One side of a robot arm's shoulder holds a belt drive that must be shielded from ice grit, melt water and fingers. Datum: the joint's axis on the casting's face, x toward the motor, z outward (mm).

- Seat: a gasket 1 thick and 2.5 wide, inside an outline round circles (x, y, radius) (0, 0, 56.5), (90, -68, 21) and (106, 0, 47.5), with a hollow bend of radius 38 about (26, -95.5). Round each of the casting's three M4 threads the gasket has an eye 11 across.
- M4 threads in the casting at (48, -56), (94, -82) and (62, 44.5); in the reducer's flange, at z = 8, at (-47.5, 0) and (0, -47.5).
- To be cleared: reducer, diameter 104, up to z = 12 with its screw heads; pulleys of diameter 44 at x = 0 and 36 at x = 106, up to z = 25; screw heads out to 43 from the motor's axis, up to z = 8.
- Load: handling only.
- Needed: 10 a year.

Ten a year can't pay for a mould, and a domed shape with posts inside is awkward to mill. I print it in PA12 powder and paint it.

The wall is 2.5 mm, so the rim covers the gasket's full width. The dome is 34 mm high. Its inside crown lies at z = 32.5, which is 7.5 mm above the pulleys. The sides rise nearly upright before they round over, because the motor's screw heads sit close to the rim.

All five screw heads bear at z = 13, in 8 mm wells inside 11 mm posts. Three posts go down to the gasket. The other two end at z = 8, on the reducer's flange, which covers the casting there. No gasket lies under these two, so melt water could creep past their screws and through the 4.5 mm holes to the belt. I therefore have both heads bedded in neutral-cure silicone sealant, which closes the holes and doesn't corrode the screws. Whenever the cover has been off, the old sealant is cleaned away and the heads are bedded afresh. Near the rim the dome slopes across the wells and would leave a feather edge. Where less than 1 mm of wall would remain, I open the well to the outside.

The part in build123d (millimetres):

```python
"""Left shoulder cover."""

import math
from collections import namedtuple
from build123d import *

X, Y, Z = Vector(1, 0, 0), Vector(0, 1, 0), Vector(0, 0, 1)
PITCH = {3: 0.5, 4: 0.7, 5: 0.8, 6: 1, 8: 1.25, 10: 1.5, 12: 1.75, 16: 2, 40: 1.5}  # ISO 261, coarse; 40: cable glands
TAP_DRILL = {3: 2.5, 4: 3.3, 5: 4.2, 6: 5, 8: 6.8, 10: 8.5, 12: 10.2, 16: 14}
CLEAR = {3: 3.4, 4: 4.5, 5: 5.5, 6: 6.6, 8: 9, 10: 11}  # ISO 273, medium
COUNTERBORE = {3: 6.5, 4: 8, 5: 10, 6: 11, 8: 14}
DRILL_POINT = 118
LEAD_IN = 0.4
Cut = namedtuple("Cut", "kind at way d depth")


def cuts(kind, points, way, d, depth):
    return [Cut(kind, Vector(p), Vector(way), d, depth) for p in points]


def drilled_depth(cut):
    return cut.depth + (3 * PITCH[cut.d] if cut.kind == "blind tap" else 1.5 * (cut.kind == "blind ream"))


def on(point, z=Z, x=None):
    """A place at a point, with its own z along z."""
    z = Vector(z)
    return Plane(Vector(point), x_dir=x or (Y if abs(z.normalized().X) > 0.9 else X), z_dir=z).location


def around(diameter, count, start=0):
    return [(diameter / 2 * math.cos(a), diameter / 2 * math.sin(a)) for a in (math.radians(start + 360 * k / count) for k in range(count))]


def turned(points):
    """The solid that an outline of (radius, z) sweeps about z."""
    return Solid.revolve(Face(Wire.make_polygon([(r, 0, z) for r, z in points])), 360, Axis.Z)


def rod(start, way, d, length):
    return Solid.make_cylinder(d / 2, length, Plane(Vector(start), z_dir=way))


def machine(features):
    """Takes holes and seats out of the part that is being built."""
    for kind in dict.fromkeys(c.kind for c in features):
        tools = []
        for c in (c for c in features if c.kind == kind):
            r = c.d / 2
            side = [(r, 0), (r, c.depth), (0, c.depth)]
            if "blind" in kind:
                core = TAP_DRILL[c.d] / 2 if kind == "blind tap" else r - 0.1 * (kind == "blind ream")
                side = side[:2] + [(core, c.depth), (core, drilled_depth(c))] * (core < r) + [(0,
                    drilled_depth(c) + core / math.tan(math.radians(DRILL_POINT / 2)))]
            if kind == "seat":
                side = [(r + LEAD_IN, 0), (r, LEAD_IN)] + side[1:]
            if kind == "sink":
                side = [(r, 0), (0, r)]
            tools.append(on(c.at, c.way) * turned([(0, 0)] + side))
        add(tools, mode=Mode.SUBTRACT)


def outline(circles, inset=0.0, z=0.0):
    """A closed line, anticlockwise round circles (x, y, radius) and along their tangents; a negative radius is a hollow bend."""
    rings = [(Vector(x, y, z), r - inset) for x, y, r in circles]
    normals = []
    for (a, ra), (b, rb) in zip(rings, rings[1:] + rings[:1]):
        turn = math.atan2(b.Y - a.Y, b.X - a.X) - math.acos((ra - rb) / (b - a).length)
        normals.append(turn)
    edges = []
    for k, (centre, r) in enumerate(rings):
        first, last = normals[k - 1], normals[k]
        sweep = (last - first) % math.tau if r > 0 else -((first - last) % math.tau)
        p, m, q = (centre + Vector(math.cos(t), math.sin(t)) * r for t in (first, first + sweep / 2, last))
        ahead, r_ahead = rings[(k + 1) % len(rings)]
        edges += [Edge.make_three_point_arc(p, m, q), Edge.make_line(q, ahead + Vector(math.cos(last), math.sin(last)) * r_ahead)]
    return Wire(edges)


def slab(circles, z0, z1, inset=0.0):
    return Solid.extrude(Face(outline(circles, inset, z0)), Z * (z1 - z0))


def dome(circles, height, wall=0.0):
    """A cushion on an outline: upright at the rim and rounding over into its crown."""
    least, wires = min(r for _, _, r in circles if r > 0), []
    for rise, draw in ((0, 0), (0.22, 0.006), (0.43, 0.03), (0.62, 0.08), (0.78, 0.16), (0.9, 0.29), (0.97, 0.46), (1, 0.66)):
        inset = draw * (least - wall)
        wires.append(outline([(x, y, (r - wall) * (1 - draw) if r > 0 else r - wall - inset) for x, y, r in circles], z=rise * (height - wall)))
    return Solid.make_loft(wires)


Reducer = namedtuple("Reducer", "size flange thick bolts screw body output out_bolts out_count out_screw reach lid shaft bore hub end grams ratio lasting peak tilt")
SIZE_25, SIZE_20, SIZE_17 = (25, 104, 8, 95, 4, 84, 66, 56, 16, 5), (20, 84, 7, 76, 4, 66, 52, 44, 12, 4), (17, 70, 5, 62, 3, 54, 40, 34, 12, 3)
REDUCERS = {  # z = 0 is the flange's seat and the output lies reach below it; the input shaft has its key at hub and ends at end; grams of housing, output and input; torques in N m
    "J1": Reducer(*SIZE_25, 23, 15, 35, 29, 30.5, 37, (1020, 230, 250), 50, 72, 127, 258),
    "J2": Reducer(*SIZE_25, 35, 3, 14, 0, 18.5, 25, (890, 350, 260), 80, 113, 178, 156),
    "J3": Reducer(*SIZE_20, 27, 4, 14, 0, 18.5, 25, (570, 220, 190), 80, 61, 96, 91),
    "J4": Reducer(*SIZE_17, 14.5, 7, 22, 18, 17.5, 23, (310, 75, 75), 80, 19, 29, 64),
    "J5": Reducer(*SIZE_17, 20, 1.5, 8, 0, 12, 17, (280, 110, 70), 80, 19, 29, 64),
    "J6": Reducer(*SIZE_17, 15, 17, 18, 14, 27, 32, (450, 75, 75), 30, 12, 16, 64),
}
GASKET = 1
COVER_WALL = 2.5
WELL_LIP = 1
Cover = namedtuple("Cover", "fork side circles height screw on_face on_flange")  # on_face, on_flange: screws into the casting, and into the joint's flange
SHOULDER_COVER = [(0, 0, 56.5), (26, -95.5, -38), (90, -68, 21), (106, 0, 47.5)]
COVERS = {  # about the joint's axis, with x toward its motor
    "Left shoulder cover": Cover("J2", 1, SHOULDER_COVER, 34, 4, [(48, -56), (94, -82), (62, 44.5)], [180, 270]),
    "Right shoulder cover": Cover("J2", -1, [(x, -y, r) for x, y, r in SHOULDER_COVER[::-1]], 34, 4, [(48, 56), (94, 82), (62, -44.5)], [180, 90]),
    "Upper arm cover": Cover("J3", 1, [(0, 0, 46.5), (199, 0, 44)], 32, 4, [(125, 38.5), (125, -38.5), (224, 28), (224, -28)], [180]),
    "Left forearm cover": Cover("J5", 1, [(0, 0, 39.5), (126, 0, 43)], 20, 3, [(75, 36), (75, -36), (163, 0)], [90, 180, 270]),
    "Right forearm cover": Cover("J5", -1, [(0, 0, 39.5), (178, 0, 43.5), (200, 0, 30), (178, 0, 43.5)], 20, 3, [(100, 36), (100, -36), (224, 0)],
        [90, 180, 270]),
}


def cover_screws(name):
    """Each screw's place, and the height over the casting's face at which its boss ends."""
    c = COVERS[name]
    r = REDUCERS[c.fork]
    return [(x, y, GASKET) for x, y in c.on_face] + [(*around(r.bolts, 1, a)[0], r.thick) for a in c.on_flange]


def head_level(name):
    """Where the cover screws' heads bear."""
    return 13 if COVERS[name].screw == 4 else 8.6  # over the flange, where no gasket lies, they are bedded in silicone sealant


def well_mouth(name, skin, x, y):
    """Opens a screw's well toward the rim, above the level at which its wall would thin to a feather edge."""
    c, axis = COVERS[name], Vector(x, y)
    r, rim = COUNTERBORE[c.screw] / 2, outline(c.circles).distance_to_with_closest_points(axis)[1]
    out = (rim - axis).normalized()
    lip = next(z for z in range(c.height, 0, -1) if skin.is_inside(axis + out * (r + WELL_LIP) + Z * z))
    return on(axis, out, Z) * slab([(z + r, 0, r - 0.1) for z in (lip, c.height)], 0, 4 * r)


name = "Left shoulder cover"

c = COVERS[name]
skin = Pos(0, 0, GASKET) * dome(c.circles, c.height)
with BuildPart() as cover:
    add(Pos(0, 0, GASKET) * dome(c.circles, c.height, COVER_WALL))
    for x, y, seat in cover_screws(name):
        add(rod((x, y, seat if seat > GASKET else 0), Z, COUNTERBORE[c.screw] + 3, c.height), mode=Mode.SUBTRACT)
    r = REDUCERS[c.fork]
    add(rod((0, 0, 0), Z, r.body + 1, r.thick + r.lid + 0.5))
    room = cover.part
with BuildPart() as cover:
    add(skin)
    add(room, mode=Mode.SUBTRACT)
    machine(cuts("drill", [(x, y, 0) for x, y, _ in cover_screws(name)], Z, CLEAR[c.screw], c.height)
            + cuts("pocket", [(x, y, head_level(name)) for x, y, _ in cover_screws(name)], Z, COUNTERBORE[c.screw], c.height))
    add([well_mouth(name, skin, x, y) for x, y, _ in cover_screws(name)], mode=Mode.SUBTRACT)

result = cover.part
```
